The side wall of a machine cabinet has an upright service opening, 50 wide and 280 high. Close it with something that a fitter can take off.

Measure from the opening's centre. The wall has four M5 nuts pressed in, at 33 mm to each side and 154 mm up and down. It also has a 26 mm hole on the centre line, 142 mm down, which runs into the opening's lower edge and is kept as a spare way for a lead. The cover must leave a 16 mm hole there, which a standard blind grommet for thin sheet will close.

Hinges on one side and a door on the other leave at least 75 mm to each side of the centre. The cover carries no load; it keeps out fingers and dust. Sixty a year, in the cabinet's colour.

This is a flat sheet, cut by laser and painted. DC01 is smooth cold-rolled steel that takes paint well. At 1.5 mm it is stiff enough between screws and thin enough for the grommet to snap in.

The screws' pattern is 66 x 308 mm. A margin of 21 mm round it gives 108 x 350 mm, which overlaps the opening by 29 mm at the sides and 35 mm at the ends. It also stays at least 21 mm inside the room at each side.

The four holes are 5.5 mm, enough play for M5 screws in pressed nuts. The 16 mm hole sits over the larger one in the wall, so a lead passes without touching the wall's edge. Corners are rounded to 4 mm for the hands that take it off.

The model, in OpenSCAD:

```openscad
// Narrow cover.

$fn = 96;

cover_t = 1.5;
narrow_cover = [108, 350];
corner = 4;
plug_z = -142;
plug_d = 16;
clear_5 = 5.5;
eps = 0.01;

// The corners of a rectangle.
function grid(x_pitch, y_pitch) =
    [for (i = [-1, 1], j = [-1, 1]) [i * x_pitch / 2, j * y_pitch / 2]];

narrow_screws = grid(66, 308);

module panel(size, height, corner = 2) {
    linear_extrude(height)
        offset(r = corner)
            square([size[0] - 2 * corner, size[1] - 2 * corner], center = true);
}

module drill(d, points, depth) {
    for (p = points)
        translate([p[0], p[1], -eps])
            cylinder(d = d, h = depth + 2 * eps);
}

difference() {
    panel(narrow_cover, cover_t, corner = corner);
    drill(clear_5, narrow_screws, cover_t);
    drill(plug_d, [[0, plug_z]], cover_t);
}
```
